The hollow lower arm of our camera robot has two identical openings in its side. Each needs a removable cover that keeps out dust and fingers; it carries no load. The arm swings fast, so keep each cover under 200 g.

The opening is 70 × 90 mm with R25 corners. Round it lies a flat machined pad, 112 × 132 mm with R14 corners. Four tapped M5 holes stand at (±44, ±54) from the centre. Screw heads are 9.5 mm across.

Indoor use, handled at service. With two per robot, we need 24 a year.

A flat opening with a flat pad needs only a flat plate. It is cut by laser from 3 mm 5052 sheet, with no bends and no tool, then tumbled to take the sharp edges off and powder coated.

The outline matches the pad, 112 × 132 mm with R14 corners, so no ledge is left to catch a sleeve or a cable. That gives 21 mm of overlap on every side of the opening.

Four 5.5 mm holes clear the M5 screws. They sit 12 mm in from the edges, so the 9.5 mm heads lie fully on the sheet. The weight is 112 × 132 × 3 mm × 2.7 = 0.12 kg; the same plate in steel would weigh 0.35 kg and miss the limit.

CAD program (FreeCAD, mm):

```python
"""Window cover."""

import FreeCAD as App
import Part
from FreeCAD import Vector

CLEAR = {3: 3.4, 4: 4.5, 5: 5.5, 6: 6.6, 8: 9, 10: 11, 12: 13.5, 16: 17.5, 20: 22}


def corners(x, y):
    return [(x, y), (-x, y), (-x, -y), (x, -y)]


WINDOW_COVER = (112, 132)
WINDOW_COVER_T = 3
WINDOW_SPOTS = corners(44, 54)


def slab(width, height, r, thickness):
    """A plate with round corners, centred on the origin in x and y."""
    box = Part.makeBox(width, height, thickness, Vector(-width / 2, -height / 2, 0))
    upright = [e for e in box.Edges if e.BoundBox.ZLength > thickness / 2]
    return box.makeFillet(r, upright)


def drilled(shape, spots, d, depth):
    holes = [Part.makeCylinder(d / 2, depth, Vector(x, y, 0)) for x, y in spots]
    return shape.cut(holes)


cover = slab(*WINDOW_COVER, 14, WINDOW_COVER_T)
cover = drilled(cover, WINDOW_SPOTS, CLEAR[5], WINDOW_COVER_T)

result = cover.removeSplitter()
Part.show(result)
```
